While the feed pawl returns, something must hold the terminal strip back with about 8 N. That is the drag plate's job: it presses on the strip from above.

It works in a recess 57 mm long, whose floor is level with the tops of the barrels. Measure from the strip's centreline and the recess's front end. The barrels come every 22 mm, in a channel 4.8 mm wide. The left guide rises 3.8 mm above the floor, from 2.4 mm left of centre. The floor extends 25 mm to the right.

Two springs pull down with 38 N each through M5 screws, 15.5 mm to the right, at 14 and 46. Wing nuts below set them. Expect friction of 0.15 on both faces of the strip.

For threading, a lever 2.5 mm thick on the floor swings a 4 mm ball 45 degrees either way about a 4 mm pivot at (10, 30). The lever is 9 mm wide and runs out to the right. The pivot passes up through the plate to a 7 mm head, 8 mm above the floor. The ball rests 6.5 mm to the pivot's right. Swung, it must lift the plate and stay put.

Barrels may be 1.1 mm low. The pawl passes 8 mm above the floor. Build 600 a year.

Pressed straight on the strip, 76 N would give 76 × 0.15 × 2 = 23 N of drag, far too much. So the plate is a lever. It rocks on two heels 24 mm from the strip, and the springs pull 8.5 mm from the heels. The strip gets 76 × 8.5/24 = 27 N, and the drag is 27 × 0.15 × 2 = 8 N.

- **Shoe:** 4 mm wide, so it enters the channel with 0.4 mm a side. It is 56 mm long and always rests on at least two barrels. Both ends are ramped by 2 mm so that barrels do not catch.
- **Height:** shoe and heels are 3.4 mm deep. That leaves 0.9 mm above the release lever, enough for the shoe to sink 1.1 mm. The plate above is 3 mm thick and stays under the pawl.
- **Release:** the ball rests in a 4.4 mm conical cup. Swung out, it lifts the shoe 0.9 mm and settles in one of two 1.8 mm dimples. Cup and dimples lie 5.2 mm from the pivot. At the brief's 6.5 mm the shoe would not stay up at both ends: the swung ball would stand 4.6 mm to one side of the middle between the springs, and their joint pull would fall 1.5 mm outside the triangle of ball and heels, or 1.8 mm with the ball swung to the front, as the heels' middle lies 1.5 mm in front of the springs'. The plate would tip, and the end of the shoe away from the ball would sink back onto the strip with 1.4 to 1.8 N. At 5.2 mm the pull falls inside the triangle, by 1.8 mm with the ball to the rear and 1.3 mm with it to the front.
- **Asked of the release lever's designer:** the ball's hole must move from 6.5 to 5.2 mm from the pivot too. That leaves about 1.1 mm of steel between the lever's two holes.
- **Cup:** 5 mm across, it would come within 0.1 mm of the plate's hole for the pivot. At 4.4 mm it leaves 0.4 mm. It is 2 mm deep, so that the plate can come down 0.7 mm at the ball; a shoe that sinks 1.1 mm needs 1.1 × 8.8/24 = 0.4 mm there.

It is milled from 42CrMo4, nitrided against the rubbing strip, and ground.

The model, in FreeCAD:

```python
"""Drag plate. A lever: the springs pull between the heels and the shoe, which takes a third of their force.

x counts from the strip's centreline. The recess's front end lies at y = 87.5 and its floor at z = 41.2.
"""

import FreeCAD as App
import Part
from FreeCAD import Vector
from math import cos, radians, sin

BARREL_H = 4.2
STRIP_Z = 37
TRACK_X = (-18, 25)
CHANNEL = 2.4
DRAG_Y, DRAG_T, RECESS_Z, RELEASE_T = (88, 144), 3, STRIP_Z + BARREL_H, 2.5
DRAG_Z = RECESS_Z + RELEASE_T + 0.9  # the shoe can follow low wings down by 1.1
HEEL_X, HEEL_W, HEEL_L, HEEL_EDGE = 24, 2, 4, 0.6  # the drag plate rocks on two heels
DRAG_SCREWS, RELEASE_AT = [(15.5, 101.5), (15.5, 133.5)], (10, 117.5)
RELEASE_SWING = 45
RELEASE_HOLE = 5.2
BALL_R = 5.2  # further out, the springs would tip the lifted plate
CUP_D = 4.4  # leaves 0.4 to the pivot's hole
CUP_DEPTH = 2
DETENT_D = 1.8


def turned(y, z, angle):
    a = radians(angle)
    return y * cos(a) - z * sin(a), y * sin(a) + z * cos(a)


def ball_place(angle=0):
    x, y = turned(BALL_R, 0, angle)
    return RELEASE_AT[0] + x, RELEASE_AT[1] + y


def block(x, y, z):
    return Part.makeBox(x[1] - x[0], y[1] - y[0], z[1] - z[0], Vector(x[0], y[0], z[0]))


def both(half):
    return -half, half


def bore(places, d, depth):
    return [Part.makeCylinder(d / 2, depth, Vector(x, y, DRAG_Z)) for x, y in places]


def bottom_edges(shape):
    return [e for e in shape.Edges if abs(e.CenterOfMass.z - RECESS_Z) < 0.01]


SHOE_X, SHOE_RAMP = CHANNEL - 0.4, 2
HEELS = (DRAG_Y[0], DRAG_Y[0] + HEEL_L), (DRAG_Y[1] - HEEL_L, DRAG_Y[1])

plate = block((-SHOE_X, TRACK_X[1]), DRAG_Y, (DRAG_Z, DRAG_Z + DRAG_T))

shoe = block(both(SHOE_X), DRAG_Y, (RECESS_Z, DRAG_Z))  # the shoe rides on the barrels
shoe = shoe.makeChamfer(SHOE_RAMP, [e for e in bottom_edges(shoe) if abs(e.CenterOfMass.x) < 0.01])

heels = []
for y in HEELS:
    heel = block((HEEL_X - HEEL_W / 2, HEEL_X + HEEL_W / 2), y, (RECESS_Z, DRAG_Z))
    heels.append(heel.makeChamfer(HEEL_EDGE, bottom_edges(heel)))

body = plate.multiFuse([shoe] + heels).removeSplitter()

cuts = bore(DRAG_SCREWS, 5, DRAG_T)
cuts += bore([RELEASE_AT], RELEASE_HOLE, DRAG_T)
# the ball climbs out of this cup to lift the shoe
cuts.append(Part.makeCone(CUP_D / 2, 0, CUP_DEPTH, Vector(*ball_place(), DRAG_Z)))
cuts += bore([ball_place(a) for a in both(RELEASE_SWING)], DETENT_D, 1)

result = body.cut(cuts)
Part.show(result)
```
